- Magnetic core for a common-mode choke, which keeps a motor drive's switching noise out of the mains. About 0.3 mH is wanted from 5 turns a phase.
- All three phases are wound on it in 2 mm wire, 12 A each. Their currents add up to almost zero, so only the noise magnetises the core.
- Two insulating cups with walls of 0.9 mm enclose it, with 0.2 mm of play at its inner and outer sides. The wire is threaded over them by hand and builds up 2.2 mm on every side.
- Datum: the circuit board's face. The wound core lies flat on a carrier 40 mm across, whose top is 2 mm above the board. An earthed steel lid lies at 30.8 mm, and the wire must stay 5.5 mm from it.
- The room is closed and warm.
- Quantity: 20,000 a year.

Because the three load currents cancel, the core needs no air gap, and a closed ring gives the most inductance from few turns. It measures 29.7 mm outside, 20.1 mm inside and 14.6 mm high. Its rounded section is 68 mm² and its mean path 78.2 mm. With a manganese-zinc grade of permeability 10,000 this gives µ0 × 10,000 × 5² × 68 mm² / 78.2 mm = 0.27 mH, about what is wanted.

The eye must pass all 15 wires. Inside cup and play their centres lie on a radius of 7.8 mm, a circle of 49 mm. The wires take 30 mm of it, and the rest keeps the phases apart. Wound, the ring is 36.6 mm across, and its top lies 7.6 mm from the lid.

The edges are rounded by 1.5 mm and the cups follow them, so the stiff wire doesn't bend over a sharp edge.

The ring is pressed from powder along its axis and fired. It needs no coating, as the cups insulate it.

The cups are laid out round a nominal ring of 30 x 20 x 15 mm. With their play they take 30.4 mm outside, 19.6 mm inside and 15 mm of height. Firing holds sizes only to about 2%, so a ring drawn at the nominal sizes could come out 30.6 mm across and 15.3 mm high, and wouldn't go in. This one comes out at most 30.3 mm across and 14.9 mm high, with an eye of at least 19.7 mm.

A small ring has up to 0.7 mm of slack in height. Dots of soft silicone in both cups keep it in the middle and stop it rattling, without squeezing the ferrite.

The part in CadQuery (millimetres):

```python
"""Filter core. Its axis is Z; Z = 0 is the middle of its height, 12.6 mm above the circuit board's face."""

import cadquery as cq

# Fired 2% too large, the ring still goes into its cups
FERRITE_R = 12.45
FERRITE_T = 4.8
FERRITE_H = 14.6
FERRITE_EDGE = 1.5

ring_section = (
    cq.Sketch()
    .push([(FERRITE_R, 0)])
    .rect(FERRITE_T, FERRITE_H)
    .reset()
    .vertices()
    .fillet(FERRITE_EDGE)
    .reset()
)

ring = (
    cq.Workplane("XZ")
    .placeSketch(ring_section)
    .revolve(360, (0, 0, 0), (0, 1, 0))
)

result = ring
```
